- Joins one phase's supply socket to the starts of its two coil branches, at the rear of a servo motor's stator. There are three phases, U, V and W, one behind the other.
- Datum: the motor's axis, x to the right, y up, angles from x.
- Coil ends are 2 mm copper pins, 72.8 mm from the axis. U: -6.3° and 203.7°. V: 83.7° and 233.7°. W: 113.7° and 323.7°.
- Sockets stand upright, 7 mm across, at x = 18.9 (U), 0 (V) and -18.9 (W). Each straddles the piece with a slot 1.56 mm wide, whose floor is at y = 65.5, 68.5 and 65.5.
- Other phases' pins stand at 6.3° either side of every 30°.
- Room: 53.1 to 79 mm from the axis; potted afterwards.
- 55 A continuous, 130 A peak.
- 15,000 a year.

The three pin patterns are the same one turned by 120°, so one stamping can serve all phases if it also carries all three socket positions. It has three tongues, 7 mm wide; whichever way the ring is turned, only the right one lies under its socket. The two spare tongues stay more than 5 mm from other phases' pins. One compound die can then make all 15,000.

Copper strip of 1.52 mm fits the sockets' slots. The ring runs from 55.5 to 62.5 mm radius, which leaves 2.4 mm for resin inside it. Its section is 7 × 1.52 = 10.6 mm², so even if all 55 A went one way round, the density would be 5.2 A/mm².

Two rounded tabs, 6.8 mm wide, reach out to the pins. Their 2.1 mm holes slip over the 2 mm pins and leave a narrow gap for the joint.

V's and W's tongues each stand beside a tab. A slit left between them, 6 mm deep, would narrow to nothing from 0.6 mm at V's and 2.5 mm at W's, and the die's steel would break there. Both places are therefore filled with copper out to the tongue's end. The sockets' slots are open at the sides and let it pass.

CAD program (CadQuery, mm):

```python
"""Phase ring. One ring serves all phases: turned by a third, another of its three tongues lies under its phase's socket."""

import math
import cadquery as cq

BOX_AT = 183
BOX_END_AT = 242
POWER_AT = (BOX_AT + BOX_END_AT) / 2
POWER_PINS = 17
HALF_PINS = POWER_PINS / 2
STACK_AT = 55
LAMINATION_T = 0.5
LAMINATIONS = 250
STACK_L = LAMINATION_T * LAMINATIONS
STACK_END_AT = STACK_AT + STACK_L
TEETH = 12
CHEEK_H = 13.5
PIN_X = 72.4
PIN_Y = 8
PIN_D = 2
BUS_T = 1.52
BUS_R = (55.5, 62.5)
BUS_TAB = 6.8
SPACER_T = 1
BUS_AT = [STACK_END_AT + CHEEK_H + SPACER_T + k * (SPACER_T + BUS_T) for k in range(5)]  # links, star, V, U, W
PHASE_TEETH = (0, 7)
PHASE_TURN = (240, 0, 120)
TAB_SIDE = (1, 0, -1)  # a tab stands to the right of V's tongue, none beside U's, one to the left of W's
SIDE_REACH = 10.5
SOCKET_D = 7
SOCKET_L = 13
SOCKET_SLOT = 3
SOCKET_Y = (78.5, 75.5, 75.5)


def polar(r, degrees):
    return r * math.cos(math.radians(degrees)), r * math.sin(math.radians(degrees))


SLOT_PITCH = 360 / TEETH
PIN_HOLE = PIN_D + 0.1
PIN_R, PIN_ANGLE = math.hypot(PIN_X, PIN_Y), math.degrees(math.atan2(PIN_Y, PIN_X))
PHASE_AT = BUS_AT[2:]
CUPS = [(-HALF_PINS, POWER_AT + HALF_PINS), (HALF_PINS, POWER_AT - HALF_PINS), (-HALF_PINS, POWER_AT - HALF_PINS)]
SOCKETS = [(0, PHASE_AT[0] + BUS_T / 2), *[(x + math.copysign(math.sqrt(SIDE_REACH ** 2 - (bus + BUS_T / 2 - z) ** 2), x), bus + BUS_T / 2) for (x, z), bus in zip(CUPS[1:], PHASE_AT[1:])]]


def start_tabs(teeth):
    return [k * SLOT_PITCH - PIN_ANGLE for k in teeth]


def bus_piece(tabs):
    """A ring of copper with a pierced tab at the angle of each pin."""
    root = BUS_R[1] - 2
    bus = cq.Workplane("XY").circle(BUS_R[1]).circle(BUS_R[0]).extrude(BUS_T)
    for angle in tabs:
        tab = (
            cq.Workplane("XY")
            .center(*polar((root + PIN_R) / 2, angle))
            .slot2D(PIN_R - root + BUS_TAB, BUS_TAB, angle)
            .extrude(BUS_T)
        )
        hole = cq.Workplane("XY").center(*polar(PIN_R, angle)).circle(PIN_HOLE / 2).extrude(BUS_T)
        bus = bus.union(tab).cut(hole)
    return bus


result = bus_piece(start_tabs(PHASE_TEETH))
for (x, _), top, turn, side in zip(SOCKETS, SOCKET_Y, PHASE_TURN, TAB_SIDE):
    end, root = top - SOCKET_L + SOCKET_SLOT, math.sqrt((sum(BUS_R) / 2) ** 2 - x ** 2)
    middle = (end + root) / 2
    tongue = (
        cq.Workplane("XY")
        .center(x, middle)
        .rect(SOCKET_D, end - root)
        .extrude(BUS_T)
        .edges("|Z")
        .fillet(0.8)
    )
    # copper from the tongue into the tab beside it, as the die can't cut the slit between them
    if side:
        tongue = tongue.union(
            cq.Workplane("XY")
            .center(x + side * SOCKET_D / 2, middle)
            .rect(SOCKET_D, end - root)
            .extrude(BUS_T)
        )
    result = result.union(tongue.rotate((0, 0, 0), (0, 0, 1), -turn))
```
